Where a conduit is clamped to the side of a robot's lower arm, its front edge needs a guard against spatter and knocks from fixtures. It carries no other load.

The guard mounts on a flat face at the front of the arm, with two M5 threads 44 mm apart along the arm. From the line of these threads the face reaches 11 mm inboard, where the casting steps up by 3 mm, and 8 mm outboard; it is about 79 mm long. The conduit runs along the arm. Its axis lies 23.5 mm outboard of the thread line and 31 mm behind the face. The clip round it is 31 mm in outside diameter and 15 mm wide, near the middle of the face. Its foot, held by an M6 screw, reaches forward to 3 mm behind the face. The guard goes on after the clip.

We build 3,000 robots a year with one guard each.

A bent strip does this: one leg in front of the conduit, and a short lip that turns back from the leg's outer edge. The lip ends just in front of the clip, so the conduit's outer side stays open. It is laser-cut from 2 mm mild steel, which stands up to spatter, then bent once and painted.

The leg is 50 mm wide. It starts 10 mm inboard of the screws, to sit on almost the whole face, and ends 40 mm outboard, just past the clip's outermost point at 39. The lip is 17 mm wide and stops about 6 mm short of the clip, so nothing rubs.

At 72 mm the guard covers the clip with more than 20 mm to spare at each end and still fits on the 79 mm face. Two 5.5 mm holes take the screws. The inner bend radius is 2.5 mm, and the free corners are rounded to 6 mm, as cables and hands pass here.

The model, in CadQuery:

```python
"""Conduit shield, drawn in the lower arm's coordinates: x forward, -y outboard, z along the arm from its lower pivot.
The mounting face is at x = -14, and the line of its threads at y = -144."""

import cadquery as cq

CLEARANCE = {3: 3.4, 4: 4.5, 5: 5.5, 6: 6.6, 8: 9, 10: 11, 16: 18}

PAD = (-108, -14, 256, 340, -152)  # back, front, from z, to z, outer face
SHIELD_T, SHIELD_IN, SHIELD_OUT, SHIELD_BACK = 2, -134, -184, -29
SHIELD_SCREWS = [(-144, z) for z in (277, 321)]
SHIELD_BEND = 2.5
SHIELD_Z = (PAD[2] + 6, PAD[3] - 6)

inner, outer = PAD[1], PAD[1] + SHIELD_T
bend_x, bend_y = inner - SHIELD_BEND, SHIELD_OUT + SHIELD_T + SHIELD_BEND

shield = (
    cq.Workplane("XY", origin=(0, 0, SHIELD_Z[0]))
    .moveTo(inner, SHIELD_IN)
    .lineTo(inner, bend_y)
    .tangentArcPoint((bend_x, SHIELD_OUT + SHIELD_T), relative=False)
    .lineTo(SHIELD_BACK, SHIELD_OUT + SHIELD_T)
    .lineTo(SHIELD_BACK, SHIELD_OUT)
    .lineTo(bend_x, SHIELD_OUT)
    .tangentArcPoint((outer, bend_y), relative=False)
    .lineTo(outer, SHIELD_IN)
    .close()
    .extrude(SHIELD_Z[1] - SHIELD_Z[0])
    .edges("(|X and >Y) or (|Y and <X)")
    .fillet(6)
)

holes = (
    cq.Workplane("YZ", origin=(outer, 0, 0))
    .pushPoints(SHIELD_SCREWS)
    .circle(CLEARANCE[5] / 2)
    .extrude(-(SHIELD_T + 0.5))
)

result = shield.cut(holes)
```
